Design the sealed main body of a pipe crawler, 200 a year, for 10 m of dirty water; sizes count from the middle axle on the centre plane, x forward, z up. Each side takes three axles at x -126, 0 and 126, in 20 x 42 x 8 mm bearings whose inner faces lie 35 mm out and which load their seats with up to 4 kN, two pressed 12 mm idler pins at x -63 and 63, and a gear cover on a flat face 43 mm out; only the rear axles reach inside, where their 46 mm bevel wheels meet a drive unit 66.8 mm wide, from z -21 to 20 and x -100 to 68. A lid closes the top at z 38, a tether bracket pulls on the rear face (x -170) with 1,000 N through four M5 screws, an M8 gas fill valve opens into the body through the same face at y -22.5, z 29, a bumper sits on the nose (x 174), and a camera mount 42 mm wide sinks to z -3 ahead of x 151.

The body must hold six bearings in line and keep water out, so it is one block of 6061-T6, milled from billet. All seats and pin holes of a side are cut in one set-up, which fixes the gear centres.

The bay is 67 mm wide and leaves side walls of 9.5 mm. That takes the 8 mm bearings whole: 4,000 / (42 x 8) = 12 MPa on the seat. The front and middle seats are blind, with 1.1 mm left behind their relief; only the rear ones go through.

A raised pad carries the drive unit, and a 3 mm step behind it sets the bevel gears' mesh. The rear wall is 14 mm thick, so the M5 threads end inside the metal and cannot leak. The lid's seal groove runs round the bay, inside its M3 threads.

At the nose a recess 44 mm wide gives the camera mount 1 mm on each side.

CAD program (build123d, mm):

```python
"""Hull."""

from math import radians, tan
from build123d import *

AXLE_PITCH = 126
AXLES = (-AXLE_PITCH, 0, AXLE_PITCH)
IDLERS = (-AXLE_PITCH / 2, AXLE_PITCH / 2)
HULL_REAR, HULL_NOSE = -170, 174
HULL_HALF, HULL_TOP, NOSE_CHAMFER = 43, 38, 1.5
NOSE_RECESS, NOSE_RECESS_HALF = 140, 22  # takes the head mount when the lift is down
BAY_REAR, BAY_FRONT, BAY_HALF, BAY_FLOOR = -156, 127, 33.5, -29  # motor bay; the tail screws' holes end blind in its rear wall
COVER_SCREWS = [(k * AXLE_PITCH / 4, z) for k in (-3, -1, 1, 3) for z in (-32, 32)] + [(x, z) for x in (-160, 160) for z in (-29, 29)]
COVER_DOWELS = [(-165.5, 0), (166, 0)]
LID_SCREWS = [(x, y) for x in (-140, -78, -16, 46, 108) for y in (-39.5, 39.5)] + [(x, y) for x in (-164.5, 133.5) for y in (-16, 16)]
HULL_VALVE = (-22.5, 29)
PINION_FACE = -100
BULKHEAD_REAR = -70
PINION_PAD = -21
PINION_SCREWS = [(-85, 0), (-74.5, 0)]
AXLE_SEAT_D = 42
AXLE_RELIEF_D = 36
INNER_BEARING_AT = 35
BUMPER_ROOT = 29.5
BUMPER_SCREWS = [(BUMPER_ROOT, -7.5), (BUMPER_ROOT, 18.5)]
TAIL_SCREWS = [(-26, -14.5), (0, -14.5), (26, -14.5), (0, 14.5)]
PITCH = {2: 0.4, 2.5: 0.45, 3: 0.5, 4: 0.7, 5: 0.8, 6: 1, 8: 1.25}
TIGHT = 0.02  # dowel holes are reamed this much under size
SLIP = 0.01  # play of the bearings' outer rings in their seats: only the inner rings are pressed, on the axles
SQUEEZE = 0.22  # of a seal's cord


class Arc(tuple):
    """(u, v, radius): a profile goes on to this point along an arc."""


def rect(u0, u1, v0, v1, radius=0):
    return outline([(u0, v0, radius), (u1, v0, radius), (u1, v1, radius), (u0, v1, radius)])


def outline(corners):
    """A polygon; a third number rounds that corner."""
    with BuildSketch() as sketch:
        with BuildLine():
            Polyline([c[:2] for c in corners], close=True)
        make_face()
        for u, v, radius in (c for c in corners if len(c) > 2 and c[2]):
            fillet(sketch.vertices().sort_by_distance((u, v, 0))[0], radius)
    return upright(sketch.sketch)


def cut_corners(corners):
    points = []
    for before, p, after in zip([corners[-1], *corners], corners, [*corners[1:], corners[0]]):
        if len(p) > 2 and not isinstance(p, Arc):
            points += [tuple(Vector(p[:2]) + (Vector(q[:2]) - Vector(p[:2])).normalized() * p[2])[:2] for q in (before, after)]
        else:
            points.append(p)
    return points


def upright(sketch):
    return Sketch([f if f.normal_at().Z > 0 else -f for f in sketch.faces()])


def both_sides(half):
    """The corners of an outline that is symmetric about v."""
    return [*half, *[(-c[0], *c[1:]) for c in reversed(half)]]


def grown(shape, by):
    return upright(Face(shape.face().outer_wire().offset_2d(by)))


def across(axis, level):
    """The sketch plane square to an axis: (y, z) on X, (x, z) on Y, (x, y) on Z."""
    return {"X": Plane.YZ.offset(level), "Y": Plane.XZ.offset(-level), "Z": Plane.XY.offset(level)}[axis]


def facing(way, level, points=((0, 0),)):
    """Places on a face, each with its z along way."""
    plane, out = across(way[1], level), Vector([int(way[0] + "1") * (way[1] == a) for a in "XYZ"])
    return [Plane(plane.from_local_coords(p), x_dir=plane.x_dir, z_dir=out).location for p in points]


def pad(shape, axis, start, end, mode=Mode.ADD):
    extrude(across(axis, min(start, end)) * shape, abs(end - start), dir=[axis == a for a in "XYZ"], mode=mode)


def pocket(shape, axis, start, end):
    pad(shape, axis, start, end, Mode.SUBTRACT)


def round_body(profile, arc=360):
    """A profile (r, z) turned about z; a third number chamfers that corner."""
    points = cut_corners(profile)
    with BuildPart() as body:
        with BuildSketch(Plane.XZ):
            with BuildLine():
                for a, b in zip(points, [*points[1:], points[0]]):
                    RadiusArc(a[:2], b[:2], b[2]) if isinstance(b, Arc) else Line(a[:2], b[:2])
            make_face()
        revolve(axis=Axis.Z, revolution_arc=arc)
    return body.part


def turned(profile, places=(Location(),), mode=Mode.ADD):
    body = round_body(profile)
    add([at * body for at in places], mode=mode)


def drill(places, *steps, lead=0, point=180):
    """Stepped holes, (diameter, depth) from the mouth inward; lead chamfers the mouth, point is the drill's angle."""
    profile, top = [(0, 0)], 0
    for d, depth in steps:
        profile += [(d / 2 + lead, 0), (d / 2, -lead), (d / 2, -depth)] if lead and not top else [(d / 2, -top), (d / 2, -depth)]
        top = depth
    turned([*profile, (0, -top - d / 2 * tan(radians(90 - point / 2)))], places, Mode.SUBTRACT)


def tap(places, size, depth):
    """Blind threads; the core hole goes two pitches deeper."""
    drill(places, (size, depth), (size - PITCH[size], depth + 2 * PITCH[size]))


def groove(line, cord, way, level):
    """A seal's groove along a line, in the face that looks along way."""
    pocket(grown(line, 0.7 * cord) - grown(line, -0.7 * cord), way[1], level, level - int(way[0] + "1") * cord * (1 - SQUEEZE))


def bay_seal():
    return rect(BAY_REAR - 1.9, BAY_FRONT + 1.9, -BAY_HALF - 1.9, BAY_HALF + 1.9, 12.4)


with BuildPart() as hull:
    pad(outline([(HULL_REAR, -HULL_TOP), (HULL_NOSE - 6, -HULL_TOP), (HULL_NOSE, 6 - HULL_TOP), (HULL_NOSE, HULL_TOP - NOSE_CHAMFER), (HULL_NOSE - NOSE_CHAMFER, HULL_TOP), (HULL_REAR, HULL_TOP)]), "Y", -HULL_HALF, HULL_HALF)
    for side in (-1, 1):
        pocket(outline([(HULL_NOSE - NOSE_CHAMFER, side * NOSE_RECESS_HALF), (HULL_NOSE, side * NOSE_RECESS_HALF), (HULL_NOSE, side * (NOSE_RECESS_HALF + NOSE_CHAMFER))]), "Z", -HULL_TOP, HULL_TOP)
    pocket(rect(NOSE_RECESS, HULL_NOSE + 20, -NOSE_RECESS_HALF, NOSE_RECESS_HALF, 8.5), "Z", -HULL_TOP + 7, HULL_TOP)
    pocket(rect(NOSE_RECESS + 9, HULL_NOSE + 20, -NOSE_RECESS_HALF, NOSE_RECESS_HALF, 8.5), "Z", -HULL_TOP, 0)
    pocket(rect(BAY_REAR, BAY_FRONT, -BAY_HALF, BAY_HALF, 10.5), "Z", BAY_FLOOR, HULL_TOP)
    pad(rect(PINION_FACE - 4, BULKHEAD_REAR, -15, 15), "Z", BAY_FLOOR, PINION_PAD)
    pad(rect(PINION_FACE - 4, PINION_FACE, -15, 15), "Z", PINION_PAD, PINION_PAD + 3)  # this stop sets the bevel pairs' mesh
    tap(facing("+Z", PINION_PAD, PINION_SCREWS), 6, 10.5)
    groove(bay_seal(), 1.5, "+Z", HULL_TOP)
    tap(facing("+Z", HULL_TOP, LID_SCREWS), 3, 8)
    seat = HULL_HALF - INNER_BEARING_AT
    for way, y in (("+Y", HULL_HALF), ("-Y", -HULL_HALF)):
        drill(facing(way, y, [(AXLES[0], 0)]), (AXLE_SEAT_D + SLIP, seat), (AXLE_RELIEF_D, 10), lead=0.5)
        drill(facing(way, y, [(x, 0) for x in AXLES[1:]]), (AXLE_SEAT_D + SLIP, seat), (AXLE_RELIEF_D, seat + 0.4), lead=0.5)
        drill(facing(way, y, [(x, 0) for x in IDLERS]), (12, 10), lead=0.5)
        drill(facing(way, y, COVER_DOWELS), (4 - TIGHT, 6), (3.8, 7), lead=0.3)
        tap(facing(way, y, COVER_SCREWS), 4, 6.7)
    tap(facing("+X", HULL_NOSE, both_sides(BUMPER_SCREWS)), 5, 9.5)
    tap(facing("-X", HULL_REAR, TAIL_SCREWS), 5, 9.3)
    drill(facing("-X", HULL_REAR, [HULL_VALVE]), (8, BAY_REAR - HULL_REAR + 2))

result = hull.part
```
